Two eyes of a small gripper swing on this pin. Each eye holds two flanged ball bearings with a 5 mm bore, whose inner rings are 7.6 mm across the edge. With the 3 mm spacer between the eyes, the stack is 27 mm long, plus a shim of about 0.5 mm that the fitter chooses to set the end play. The bearings must slip on by hand and come off again from above. Below the stack there are only 2.5 mm to the bench. The pin carries a few newtons sideways and a tilting moment of about 70 N mm from the part in the grip. Six are needed a year, for a dry laboratory.

The pin has to run true in four bearings and still come apart easily. It is turned from stainless steel, which needs no coating in a laboratory, and its shank is ground to 4.99 mm so that 5 mm bearings slide on.

The lower end has a head, 7.5 mm across and only 1 mm thick. It stays inside the inner ring's 7.6 mm edge, so it can't drag on the outer ring, and it leaves 1.5 mm above the bench.

At the upper end a groove, 4.8 mm in diameter and 0.7 mm wide, takes a standard circlip. It begins 27.55 mm from the head, just past the 27.5 mm stack.

Strength is no concern: 70 N mm on a 5 mm shank gives 70 / 12.2 = 6 MPa.

CAD program (build123d, mm):

```python
"""Pliers pin."""

import math
from build123d import *

FLANGE_T = 1
BREAK = 0.3  # lead-in chamfer
SLIP = 0.01
LINK_T = 12
LAYER_PITCH = 19
PIN_D, PIN_HEAD_T, PIN_END, PIN_PLAY, SPACER_D = 5, 1, 0.8, 0.05, 7.5  # a pin's head is as wide as its spacers
SHIM_T = 0.5
GROOVE_D = 4.8
GROOVE_W = 0.7
JAW_T = 10
JAW_PITCH = 15


def stepped(start, *steps):
    """Corners (r, z) of a row of (diameter, end) steps that begins at z = start."""
    corners = []
    for d, end in steps:
        corners += [(d / 2, start), (d / 2, end)]
        start = end
    return corners


def broken(outside, inside=(), edge=BREAK):
    """A turned piece's half section, up the outside and down the inside, with its square outer edges chamfered."""
    corners = [*outside, *(reversed(inside) if inside else [(0, outside[-1][1]), (0, outside[0][1])])]
    points = []
    for a, b, c in zip(corners[-1:] + corners, corners, corners[1:] + corners[:1]):
        before, after = math.dist(a, b), math.dist(b, c)
        turn = ((b[0] - a[0]) * (c[1] - b[1]) - (b[1] - a[1]) * (c[0] - b[0])) / before / after
        if b[0] > 0 and turn > 0.99 and min(before, after) > 2 * edge:
            points += [tuple(q + (p - q) * edge / run for p, q in zip(other, b)) for other, run in ((a, before), (c, after))]
        else:
            points.append(b)
    return points


def half_section(points, plane=Plane.XZ):
    with BuildSketch(plane) as sketch:
        with BuildLine():
            Polyline(*points, close=True)
        make_face()
    return sketch.sketch


def stack(layers, thickness=LINK_T, pitch=LAYER_PITCH):
    """The length over the bearings of a pivot."""
    return (layers - 1) * pitch + thickness + 2 * FLANGE_T


def pin_section(grip, stock=0):
    """The head is at the bottom; its upper face, on which the stack of bearings stands, lies on z = 0."""
    return broken(stepped(-PIN_HEAD_T, (SPACER_D, 0), (PIN_D - SLIP + 2 * stock, grip + PIN_PLAY + GROOVE_W + PIN_END)))


SHORT_GRIP, LONG_GRIP, JAW_GRIP = (length + SHIM_T for length in (stack(2), stack(3), stack(2, JAW_T, JAW_PITCH)))
grip = JAW_GRIP

with BuildPart() as pin:
    revolve(half_section(pin_section(grip)), Axis.Z)
    with BuildSketch(Plane.XZ):
        with Locations((PIN_D / 2, grip + PIN_PLAY + GROOVE_W / 2)):
            Rectangle(PIN_D - GROOVE_D, GROOVE_W)
    revolve(axis=Axis.Z, mode=Mode.SUBTRACT)

result = pin.part
```
